A fan in a sheet-steel case stands on four feet. This part fastens one of them, near a corner, to the case's 1 mm back. Positions are in mm from the foot's axis: x along the case towards its middle, y towards the nearest long side.
- The foot is an M5 standoff that is pressed into a 7.1 hole.
- The back has holes for 3.2 rivets at (3, 12) and (54, 12).
- A terminal box takes up everything beyond x = 13 and below y = 7.
- The long side's bend begins at y = 17; the inside of the case's end wall is at x = −21.
- The fan and its mounting weigh up to 1.3 kg. The M5 screw is tightened to 2.5 N·m, and the foot must not turn.
- The fan at the other end of the case needs the same anchor in mirror image; one part should do for both.
- 4,000 a year, for air from −5 to 55 °C.

The foot and the far rivet lie on two sides of the terminal box's corner, so the plate is an L, 71 x 26.8 mm overall. Its inside edges pass the box with 2 mm and 0.5 mm to spare. The outer edge stops 0.2 mm before the case's bend, so the plate lies flat on the back.

Tightening the screw tries to turn the foot. The two rivets are 51 mm apart and share that torque as a pair: 2.5 N·m / 0.051 m = 49 N on each, which is little for a 3.2 mm steel rivet. With a single rivet the plate would turn until it hit the box or the bend.

I cut it by laser from 1.5 mm galvanised steel, which needs no further coating. It has no bends. Turned over, the same blank becomes the mirror image for the other fan, with the standoff pressed in from the other face.

The long arm is 9.3 mm wide, which leaves almost 3 mm of metal beside the rivet hole.

The model, in CadQuery:

```python
"""Anchor plate.

The origin is the fan's axis, on the case's back; the foot is at (-77, 120).
The figures below are measured from the middle of the case.
"""

import cadquery as cq

RIVETS, RIVET_HOLE = ((-335, 118), (-284, 118), (-289, -104), (-229, -104)), 3.3
FAN_X = -261
FAN_Y = -14
ANCHOR_T = 1.5
FEET = ((-253, -110), (-301, -110), (-338, 106), (-204, 68))  # the fan's four feet; this plate carries the third
ANCHOR_PLATE = ((-348, 96), (-327, 96), (-327, 113.5), (-277, 113.5), (-277, 122.8), (-348, 122.8))
STANDOFF_D = 7.1
outline = ANCHOR_PLATE
rivets = RIVETS[:2]
feet = FEET[2:3]

flat = (
    cq.Workplane("XY", origin=(-FAN_X, -FAN_Y, 0))
    .polyline(outline)
    .close()
    .extrude(ANCHOR_T)
    .edges("|Z")
    .fillet(2)
    .pushPoints(rivets)
    .circle(RIVET_HOLE / 2)
    .cutBlind(ANCHOR_T)
    .pushPoints(feet)
    .circle(STANDOFF_D / 2)
    .cutBlind(ANCHOR_T)
)

result = flat
```
